This housing holds the spur gears that drive one rear wheel of a ward cart. We need six a year. Datum: the centre of the fixed 12 mm axle on the steel hanger's outer face, y up, z towards the wheel.

Two 4.2 mm tapping screws come through the hanger at x ±18, y 22. Gear pins, 4 x 40 mm, start at z 1, at y 54 and 90. The motor hangs behind at y 111.6: boss 10 mm, M2.5 threads at x ±8. Its 8.6 mm pinion must come out with it.

Gear wheels: radius 18.4 from z 6.5 (y 90), 30.7 from z 12.5 (y 54), 46.1 from z 21.5 (axle), the last with a 24 mm hub down to z 4.8. The cover lies at z 38, its 3.5 mm screws at (±37, -37) and (±27, 92).

Peak wheel torque is 11 N m. The box is assembled before it slides onto the axle.

The case must hold three centre distances and pass the wheel's torque to the hanger. Each mounting screw is 28 mm from the axle, so 11 N m puts about 190 N on each. Six a year do not pay for a mould, so the case is printed in PA12.

Printing alone is too coarse for the first mesh, which has small teeth. The motor's 10 mm seat and both pin seats are therefore reamed in one jig. The pinion passes through that seat. Seats printed at their finished sizes, 10 and 4.05 mm, would leave the reamer nothing to cut and their places uncorrected. They are therefore printed at 9.5 and 3.5 mm, which leaves at least 0.25 mm a side. The pin seats end blind at z 1, so their reamer is ground square at its tip and cuts to the bottom.

The floor is 3.5 mm thick and the walls 2.5 mm. The outline follows the gear wheels like a belt and leaves at least 1.9 mm round their tips. Bosses 10 mm across carry the pins up to 0.3 mm below their wheels, which gives the pins seats 5.2 and 11.2 mm long. A ring of 24.8 mm bore round the output hub keeps that gear in line until the axle is through.

The part in FreeCAD (millimetres):

```python
"""Gear case."""

import math
import FreeCAD as App
import Part
from FreeCAD import Vector

AXLE_D = 12
END_PLAY = 0.3
PILOT = {2.9: 2.3, 3: 2.3, 3.5: 2.8, 4.2: 3.3}  # holes for screws that cut their own thread
CLEAR = {2.5: 2.9, 2.9: 3.2, 3.5: 3.9, 4: 4.5, 4.2: 4.5, 6: 6.6}
PINION_TEETH = 12
GEAR_TEETH = 60
MODULES = (0.6, 1, 1.5)  # from the motor down: 125 to 1
GEAR_LEVELS = ((6.5, 11.5), (12.5, 20.5), (21.5, 35.5))  # each wheel's faces above the hanger
GEAR_PIN_PRINTED = 3.5  # reamed to 4.05 in the jig
CASE_FLOOR = 3.5
CASE_WALL = 2.5
CASE_H = 38
CASE_SCREWS = [(s * x, y) for s in (-1, 1) for x, y in ((37, -37), (27, 92))]
CASE_MOUNTS = [(-18, 22), (18, 22)]
MOTOR_D = 28
MOTOR_SCREW_X = 8
MOTOR_SEAT = 10  # as reamed in the jig
MOTOR_SEAT_PRINTED = 9.5
OUTPUT_HUB = 24
UP = Vector(0, 0, 1)
DOWN = Vector(0, 0, -1)
SIDES = (1, -1)  # right, left
CENTRES = [m * (PINION_TEETH + GEAR_TEETH) / 2 for m in MODULES]
SHAFTS = [sum(CENTRES[k:]) for k in range(4)]  # motor, first pin, second pin and axle, above the axle


def holes(points, d, depth, way=DOWN):
    """Cutters for holes from these points along this way."""
    return [Part.makeCylinder(d / 2, depth, Vector(*p), way) for p in points]


def turned(*points):
    """A solid of revolution about z from its (radius, height) corners."""
    corners = [Vector(r, 0, z) for r, z in points]
    profile = Part.Face(Part.makePolygon(corners + corners[:1]))
    return profile.revolve(Vector(0, 0, 0), UP, 360)


def round_ends(circles):
    """The outline that a belt takes round a row of circles (y, radius) on the y axis."""
    angles = [math.asin((r0 - r1) / (y1 - y0)) for (y0, r0), (y1, r1) in zip(circles, circles[1:])]

    def point(side, y, r, angle):
        return Vector(side * r * math.cos(angle), y + r * math.sin(angle), 0)

    def flank(side):
        edges = []
        start = point(side, *circles[0], angles[0])
        for (y, r), a0, a1 in zip(circles[1:-1], angles, angles[1:]):
            middle = (a0 + a1) / 2
            if a1 > a0:
                end, leave = point(side, y, r, a0), point(side, y, r, a1)
                edges.append(Part.LineSegment(start, end).toShape())
                edges.append(Part.Arc(end, point(side, y, r, middle), leave).toShape())
            else:  # the two tangents cross just outside the circle
                leave = point(side, y, r / math.cos((a0 - a1) / 2), middle)
                edges.append(Part.LineSegment(start, leave).toShape())
            start = leave
        edges.append(Part.LineSegment(start, point(side, *circles[-1], angles[-1])).toShape())
        return edges

    def cap(y, r, angle, way):
        return Part.Arc(point(1, y, r, angle), Vector(0, y + way * r, 0), point(-1, y, r, angle)).toShape()

    right, left = [flank(s) for s in SIDES]
    top = cap(*circles[-1], angles[-1], 1)
    bottom = cap(*circles[0], angles[0], -1)
    return Part.Face(Part.Wire(right + [top] + left[::-1] + [bottom]))


def bored_round(outside, bore, length, edge=0.5):
    r, b = outside / 2, bore / 2
    return turned((b + edge, 0), (r - edge, 0), (r, edge), (r, length - edge), (r - edge, length), (b + edge, length), (b, length - edge), (b, edge))


def case_outline(grow):
    radii = [m * (GEAR_TEETH / 2 + 1) + 1.5 + grow for m in MODULES]
    return round_ends([(0, radii[2]), (SHAFTS[2], radii[1] + 2), (SHAFTS[1], radii[0] + 1), (SHAFTS[0], MOTOR_D / 2 + grow)])


case = case_outline(CASE_WALL).extrude(UP * CASE_H)
case = case.multiFuse([Part.makeCylinder(5, CASE_H, Vector(x, y, 0)) for x, y in CASE_SCREWS]).removeSplitter()
case = case.cut(case_outline(0).translated(UP * CASE_FLOOR).extrude(UP * CASE_H))

posts = [
    Part.makeCylinder(OUTPUT_HUB / 2 - 1, 1, Vector(0, 0, CASE_FLOOR)),
    bored_round(OUTPUT_HUB + 6, OUTPUT_HUB + 0.8, 6, 0.4).translated(Vector(0, 0, CASE_FLOOR - 1)),  # holds the gear in line until the axle is through
]
for stage in (0, 1):
    posts.append(Part.makeCylinder(5, GEAR_LEVELS[stage][0] - END_PLAY, Vector(0, SHAFTS[stage + 1], 0)))
for x, y in CASE_MOUNTS:
    posts.append(Part.makeCylinder(4.5, GEAR_LEVELS[1][0] - 1.5, Vector(x, y, 0)))
case = case.multiFuse(posts).removeSplitter()

cutters = holes([(0, y, 1) for y in SHAFTS[1:3]], GEAR_PIN_PRINTED, CASE_H, UP)
cutters += holes([(0, 0)], AXLE_D + END_PLAY, 10, UP)
seat, sink = MOTOR_SEAT_PRINTED / 2, MOTOR_SEAT / 2 + 0.4
motor_seat = turned((0, 0), (sink, 0), (seat, sink - seat), (seat, CASE_FLOOR), (0, CASE_FLOOR))
cutters.append(motor_seat.translated(Vector(0, SHAFTS[0], 0)))  # centres the motor's boss; the chamfer outlasts the reaming
cutters += holes([(s * MOTOR_SCREW_X, SHAFTS[0]) for s in SIDES], CLEAR[2.5], CASE_FLOOR, UP)
cutters += holes(CASE_MOUNTS, PILOT[4.2], 14, UP)
cutters += holes([(*p, CASE_H) for p in CASE_SCREWS], PILOT[3.5], 12)

result = case.cut(cutters).removeSplitter()
Part.show(result)
```
